The fixed core of an outrunner motor stands on a 3 mm plate and passes 60 N of upward thrust and 1.4 N m of torque into it through four M4 screws from below, on a 25 mm circle. With z = 0 at the plate, it holds two 6 × 15 × 5 mm bearings at z 3 to 8 and 20 to 25, the upper one sprung by a wave washer 14.6 mm across that works at 0.8 mm height, and a stator with an 18 mm bore from z 10.5 to 24.5, whose winding hangs 3 mm lower. The shaft is pulled upward in flight, the rotor must slide out for service, and the yearly need is 2,000.

Both bearing seats and the stator's column must be concentric, so the part is turned from 6061 bar and only its legs are milled. The lower bearing is pressed from below into a 14.985 mm seat, against a shoulder at z = 8, because thrust pushes it upward. The upper seat is 15.015 mm, so that ring can float on its washer.

Between a 15 mm bearing and an 18 mm stator bore only about 1.5 mm of wall is left. The stator is bonded to this column and rests on a 20 mm step.

Four legs, 8 mm wide and 6 mm high, surround the tapped holes. At that height they stay 1.5 mm below the winding, and M4 × 8 screws through the plate end inside the thread.

The model, in build123d:

```python
"""Motor base."""

import math
from build123d import *

MOUNT_CIRCLE = 25  # four M4
FOOT_HEIGHT, FOOT_WIDTH, FOOT_CORE, FOOT_FILLET = 6, 8, 22, 3.5
STATOR_BORE = 18
STATOR_Z = 10.5
STATOR_SEAT = 20
BEARING_D = 15
BEARING_W = 5
BEARING_SEAT = BEARING_D - 0.015
UPPER_SEAT = BEARING_D + 0.015  # G7: this outer ring floats on a wave washer, so the shaft screw's force never passes the balls
BEARING_Z = (3, 20)
PRELOAD_ROOM = 0.8
BASE_TOP = BEARING_Z[1] + BEARING_W
BASE_BORE, BASE_RECESS = 12.5, 16
SHAFT_PLAY = 0.05
LEAD_IN = 0.3
UP = (Align.CENTER, Align.CENTER, Align.MIN)


def polar(radius, angle):
    return radius * math.cos(math.radians(angle)), radius * math.sin(math.radians(angle))


MOUNT_HOLES = [polar(MOUNT_CIRCLE / 2, 45 + 90 * k) for k in range(4)]


def turned(profile):
    """A solid of revolution about z through points (radius, z)."""
    with BuildPart() as part:
        with BuildSketch(Plane.XZ):
            Polygon(*profile, align=None)
        revolve(axis=Axis.Z)
    return part.part


def foot_outline():
    """Four legs round the mounting holes."""
    with BuildSketch() as foot:
        Circle(FOOT_CORE / 2)
        for turn in (45, 135):
            SlotCenterToCenter(MOUNT_CIRCLE, FOOT_WIDTH, rotation=turn)
        fillet([v for v in foot.vertices() if abs(math.hypot(v.X, v.Y) - FOOT_CORE / 2) < 0.01], FOOT_FILLET)
    return foot.sketch


seat, upper, column, e = BEARING_SEAT / 2, UPPER_SEAT / 2, (STATOR_BORE - SHAFT_PLAY) / 2, LEAD_IN
low, high = BEARING_Z[0], BEARING_Z[1] - PRELOAD_ROOM
with BuildPart() as base:
    with BuildSketch():
        add(foot_outline())
    extrude(amount=FOOT_HEIGHT)
    add(turned([(0, FOOT_HEIGHT), (STATOR_SEAT / 2, FOOT_HEIGHT), (STATOR_SEAT / 2, STATOR_Z), (column, STATOR_Z), (column, BASE_TOP - e), (column - e, BASE_TOP), (0, BASE_TOP)]))
    add(turned([(0, 0), (BASE_RECESS / 2, 0), (BASE_RECESS / 2, low - 1), (seat, low - 0.5), (seat, low + BEARING_W), (BASE_BORE / 2, low + BEARING_W),
                (BASE_BORE / 2, high), (upper, high), (upper, BASE_TOP - e), (upper + e, BASE_TOP), (0, BASE_TOP)]), mode=Mode.SUBTRACT)
    with Locations(*MOUNT_HOLES):
        Cylinder(4 / 2, FOOT_HEIGHT, align=UP, mode=Mode.SUBTRACT)  # M4

result = base.part
```
